- Reflecting strip behind a meter's dial. The user lines the needle up with its reflection, which removes parallax from the reading.
- Datum: needle's axis, y up.
- It must fill an arched opening in the dial: radii 66.4 to 68.8 mm about (0, -26.5), reaching 57.5° to each side of upright as seen from the needle's axis. The opening's outer corners lie at x = ±42.9.
- It is attached to the dial's back. The case floor lies 0.5 mm behind that face, and the strip must not touch it.
- The case pocket is 89.8 mm wide, with a 0.35 mm radius along the foot of its walls.
- Seats of 11 mm diameter at (±36, 48.5) support the dial and must stay free.
- Indoors, 5 to 40 °C, under a dust cover; no load. 2,000 a year.

Only 0.5 mm is free behind the dial. Steel foil of 0.3 mm fits there and leaves 0.2 mm for glue and flatness. Stainless 304 takes a polish that reflects without any coating and doesn't tarnish indoors.

The strip follows the opening's arc but is 3 mm wider along each long edge, with radii of 63.4 and 71.8 mm. These borders are the gluing faces, and they hide the strip's edge from the user. The outer radius stays about 6 mm clear of the dial's upper seats.

The ends are cut off at x = ±44.2. They still lap the opening's corners by 1.3 mm, and they stop 0.7 mm from the pocket's walls, clear of the radius at their foot.

The outline is laser cut, which needs no tool for so simple a shape, and the face is polished afterwards.

The model, in OpenSCAD:

```openscad
// Mirror.

$fn = 360;

FOIL_T = 0.3;
METER_H = 72;
DIAL_W = 89.4;
ARC_DROP = 26.5;
MIRROR_R = [66.4, 68.8];
MIRROR_ANGLE = 57.5;

module scale_band(r0, r1, angle) {
    wide = METER_H * tan(angle);
    intersection() {
        translate([0, -ARC_DROP])
            difference() {
                circle(r = r1);
                circle(r = r0);
            }
        polygon([[0, 0], [wide, METER_H], [-wide, METER_H]]);
    }
}

module strip() {
    linear_extrude(height = FOIL_T)
        intersection() {
            scale_band(MIRROR_R[0] - 3, MIRROR_R[1] + 3, MIRROR_ANGLE + 4);
            square([DIAL_W - 1, 2 * METER_H], center = true);
        }
}

strip();
```
